Needed: 400 spacer rings a year for the rear bearings of a milling spindle, one in each.

The two angular contact bearings, 60 × 95 × 18 mm, stand back to back, and this ring holds their outer rings apart. Its neighbours, all on one axis:
- Housing bore, 95.008 mm. Bearings and spacer must slide along it, because the warm shaft grows by about 0.026 mm.
- Outer rings' faces, flat from 81.6 to 92.8 mm diameter.
- Bearing cages, up to 80 mm diameter, turning.
- Inner spacer, 70 mm outside and 10.02 mm long, turning at up to 12,000 rpm. The outer spacer must be 0.02 mm shorter, so that the journal's grip adds no preload.

The only steady load is the pair's preload of about 200 N along the axis. The space is greased for life, so no wear particles are allowed.

Length and parallel faces are all that this ring has to hold. Its load is tiny: 200 N on a contact face from 84 to 92.8 mm diameter, 1,220 mm², is 0.16 MPa. It is turned from 42CrMo4, hardened and ground, so that the faces keep their length against the hard bearing rings and shed nothing into the grease.

It is 10.00 mm long against 10.02 mm for the inner spacer, which gives the difference asked for.

The outside is 94.95 mm. That leaves 0.058 mm in the housing bore, so the ring moves along with the bearings when the shaft warms. A press fit there would hold the pair back and load it.

The bore is 83 mm, about 1.5 mm a side outside the cages. The wall of 6 mm covers most of the outer rings' flat faces. Chamfers of 0.5 mm keep burrs off the edges.

CAD program (CadQuery, mm):

```python
"""Rear outer spacer."""

import cadquery as cq

RUN = 0.05
EDGE = 0.5
REAR_OD = 95
REAR_SPACER_L = 10
OUTER_SPACER_WALL = 6

result = (
    cq.Workplane("XY")
    .circle((REAR_OD - RUN) / 2)
    .circle(REAR_OD / 2 - OUTER_SPACER_WALL)
    .extrude(REAR_SPACER_L)
    .edges("%CIRCLE")
    .chamfer(EDGE)
)
```
